People sit, lie and kneel on these cross boards of a garden lounger. Each spans the 440 mm between two side boards and enters a mortise 38 mm long, 10 mm high and 29 mm deep, with 3.5 mm corner radii, centred 10 mm below the lying surface. The side boards in turn rest on steel rails 496 mm apart. One board alone must bear 1,100 N at its middle, with its top flush with the side boards. A frame tube crosses 20 mm below the surface. Mortises follow each other at 56 to 58 mm, and rain must drain between the boards. With 17 in each lounger, 85,000 are needed a year.

Bending at the middle sets the thickness. Between the rails, 1,100 N gives 136 Nm. A board 42 mm wide and 18 mm thick then sees 60 MPa; at 14 mm it would be 99 MPa, about the breaking strength of acacia. So I take 18 mm, which still clears the frame tube by 2 mm. For a reserve of 1.5 the wood must reach 90 MPa, so boards with knots or sloping grain have to be sorted out. The width leaves gaps of 14 to 16 mm for the rain.

At 85,000 a year the shape must suit fast, plain cuts. The tenons are square, 32 mm wide, 28 mm long and 9.9 mm thick, made with disc cutters in packs of boards. Their corners just fit the mortise's radii, which centres them. There are shoulders of 5 mm above and 3 mm below, and 2 mm chamfers at the tips. The long edges are rounded to 1.5 mm, and the finish is oil.

The model, in CadQuery:

```python
"""Slat."""

import cadquery as cq

WIDTH = 560
BOARD_W = 60
SLAT_W = 42
EASE = 1.5
SLAT_T = 18  # in the seat, where one slat alone bears a kneeling user
SPAN = WIDTH - 2 * BOARD_W
TENON = (32, 10)
TENON_L = 28
TENON_LEAD = 2
TENON_PLAY = 0.1
CHEEK = 5
w = SLAT_W
t = SLAT_T
tenon = TENON

wide, thick = tenon
tenons = (
    cq.Workplane("XY", origin=(0, 0, -CHEEK - thick / 2))
    .box(SPAN + 2 * TENON_L, wide, thick - TENON_PLAY)
    .faces("<X or >X")
    .edges()
    .chamfer(TENON_LEAD)
)
board = (
    cq.Workplane("XY", origin=(0, 0, -t / 2))
    .box(SPAN, w, t)
    .edges("|X")
    .fillet(EASE)
    .union(tenons)
)

result = board
```
